- Upright edge member of a guard door, on the side with the handle, behind a 6 mm plastic pane.
- Datum: mid-height of the door, which is 1,177 mm high.
- Three M5 pane screws come from the front at 0 and ±393 mm, and reach 10 mm past the pane.
- Handle: two 10 mm legs pass the pane and stand on this member at −511.5 and −321.5 mm. Each has an M5 thread in its end.
- Top and bottom rails are welded to its inner side, at ±576 mm.
- A lock holds the door beside this member at −532.5 mm; its bracket is welded on up to −518.5 mm.
- Worst load: 500 N on the handle with the door locked.
- It should hide little of the view. Hosed daily.
- One per machine, 25 a year.

Solid 25 x 10 mm flat bar in stainless 304 has no cavity to hold water and hides only 25 mm of the pane. Its thickness gives the pane screws two diameters of thread, used to the full by their 10 mm reach, so no nuts stand inside.

The handle is fastened the other way round. Its legs carry the threads, so the bar has two plain 5.5 mm holes and the screws go in from inside the guard, where nobody can undo them with the door locked.

Those holes are the weak section. With 250 N on each leg, the upper one bends the bar about the lower hole: 250 x 190 / 325 = 146 MPa, below the 205 MPa yield even without help from the pane.

The bar is sawn to 1,177 mm, the full door height. All five holes are made in a jig, to match the pane.

The part in CadQuery (millimetres):

```python
"""Handle stile."""

import cadquery as cq

DOOR_LOW = 800
DOOR_HIGH = 1977
BAR_W = 25
BAR_T = 10
DOOR_H = DOOR_HIGH - DOOR_LOW
DOOR_Z = (DOOR_LOW + DOOR_HIGH) / 2
PANE_PITCH_Z = 393
HANDLE_Z = 972
HANDLE_L = 190

STILE_TAPS = [(0, k * PANE_PITCH_Z) for k in (-1, 0, 1)]
HANDLE_SCREW_Z = [HANDLE_Z + s * HANDLE_L / 2 for s in (-1, 1)]

result = (
    cq.Workplane("XY")
    .box(BAR_W, BAR_T, DOOR_H)
    .faces("<Y")
    .workplane(origin=(0, 0, 0))
    .pushPoints(STILE_TAPS)
    .hole(5)
    .pushPoints([(0, z - DOOR_Z) for z in HANDLE_SCREW_Z])
    .hole(5.5)
)
```
